Forty of these are needed a year, as one side of the fork at a folding elbow that works outdoors. Measured from the pivot, with x toward the power line and y up the arm, the side takes the pivot pin's 6 mm pilot, 1.3 mm long with an M4 screw behind it, a pressed 2.53 mm spigot at (15.1, −14.6), a pressed 2.5 mm dowel at (−15, −34), 2.9 mm tapping screws at (0, −34) and (13, −34) into a printed drive block, and M3 bolts at (±15.5, −47) and (±15.5, −75) through two clamps 38 mm wide. Spigot and dowel must set the block true to the pivot, because gears and a latch depend on it, and a snag of 20 N at the rod's end, 177 mm beyond the pivot, puts about 103 N along the arm into the pivot hole.

Position matters more here than strength: 103 N on a 6 × 1.3 mm pilot is only 13 MPa. I laser-cut the cheek from 7075 sheet and ream three holes: pivot, spigot and dowel. The screw holes are 3.4 mm for 2.9 mm screws, so the screws only clamp and cannot pull the block off its dowels.

The sheet is 1.5 mm thick. That is 0.2 mm more than the pilot's length, so the M4 screw clamps the cheek against the pin's shoulder instead of bottoming on the pilot.

The plate is 38 mm wide, like the clamps, and 112 mm long, with a full 19 mm radius round the pivot. Five windows between and beyond the clamp bolts save mass and leave diagonal ribs. There is also a 27 × 6.5 mm slot between block and clamps, and a 2.5 mm hole at (−15, −15).

CAD program (CadQuery, mm):

```python
"""Plain cheek."""

import math
import cadquery as cq

CHEEK = 1.5
M3_CLEAR = 3.2
TAPPING_D = 2.9
WINDOW_R = 1.5
PRESS = 0.02
FORK_W = 38
CLAMP_BOLTS = 31
CLAMP_PITCH = 28
ELBOW_CLAMP = 47
HORN_SHOULDER, HORN_END, HORN_TIP = 32, 46, 19      # a plate's end, beyond its first clamp
HORN_WINDOWS = [[(-9, 3), (9, 3), (0, 12)], [(-9, 25), (0, 16), (9, 25)], [(13, 4), (13, 24), (3, 14)], [(-13, 4), (-3, 14), (-13, 24)],
                [(-14, 31.5), (14, 31.5), (7, 42.5), (-7, 42.5)]]
CORNER_R = 3
PIN_PILOT = 6
PRINT_PLAY = 0.25
CHEEK_SLOT, CHEEK_SLOT_Y, CHEEK_HOLE, CHEEK_HOLE_D = (27, 6.5), -40.5, (-15, -15), 2.5
BLOCK_SCREWS = {"plain": [(0, -34), (13, -34)], "gear": [(-13, -34), (13, -34)]}
BLOCK_DOWEL = (-15, -34)
BLOCK_DOWEL_D = 2.5
SPIGOT_D = 2.5
PAWL_R = 21
PAWL_ANGLE = -44


def polar(r, angle, about=(0, 0)):
    return (about[0] + r * math.cos(math.radians(angle)), about[1] + r * math.sin(math.radians(angle)))


PAWL_AT = polar(PAWL_R, PAWL_ANGLE)
HALF_BOLTS = CLAMP_BOLTS / 2
CLAMP_HOLES = [(x, y) for y in (0, CLAMP_PITCH) for x in (-HALF_BOLTS, HALF_BOLTS)]


def windows(outlines, radius=WINDOW_R):
    sketches = [cq.Sketch().polygon([*outline, outline[0]]).vertices().fillet(radius).reset() for outline in outlines]
    return cq.Workplane("XY").placeSketch(*sketches).extrude(CHEEK)


def holes(places, diameter=M3_CLEAR):
    return cq.Workplane("XY").pushPoints(places).circle(diameter / 2).extrude(CHEEK)


def cheek(screws):
    below_pivot = lambda points: [(-x, -ELBOW_CLAMP - d) for x, d in points]
    end = below_pivot([(FORK_W / 2, HORN_SHOULDER), (HORN_TIP / 2, HORN_END), (-HORN_TIP / 2, HORN_END), (-FORK_W / 2, HORN_SHOULDER)])
    slot = cq.Sketch().push([(0, CHEEK_SLOT_Y)]).rect(*CHEEK_SLOT).reset().vertices().fillet(2.5).reset()
    return (
        cq.Workplane("XY")
        .polyline([(-FORK_W / 2, 0), *end, (FORK_W / 2, 0)])
        .threePointArc((0, FORK_W / 2), (-FORK_W / 2, 0))
        .close()
        .extrude(CHEEK)
        .edges("|Z").edges("not >Y").fillet(CORNER_R)
        .cut(holes([(0, 0)], PIN_PILOT))
        .cut(cq.Workplane("XY").placeSketch(slot).extrude(CHEEK))
        .cut(windows([below_pivot(w) for w in HORN_WINDOWS]))
        .cut(holes(below_pivot(CLAMP_HOLES)))
        .cut(holes(screws, TAPPING_D + 2 * PRINT_PLAY))
        .cut(holes([CHEEK_HOLE], CHEEK_HOLE_D))
    )


result = (
    cheek(BLOCK_SCREWS["plain"])
    .cut(holes([BLOCK_DOWEL], BLOCK_DOWEL_D - PRESS))
    .cut(holes([PAWL_AT], SPIGOT_D))
)
```
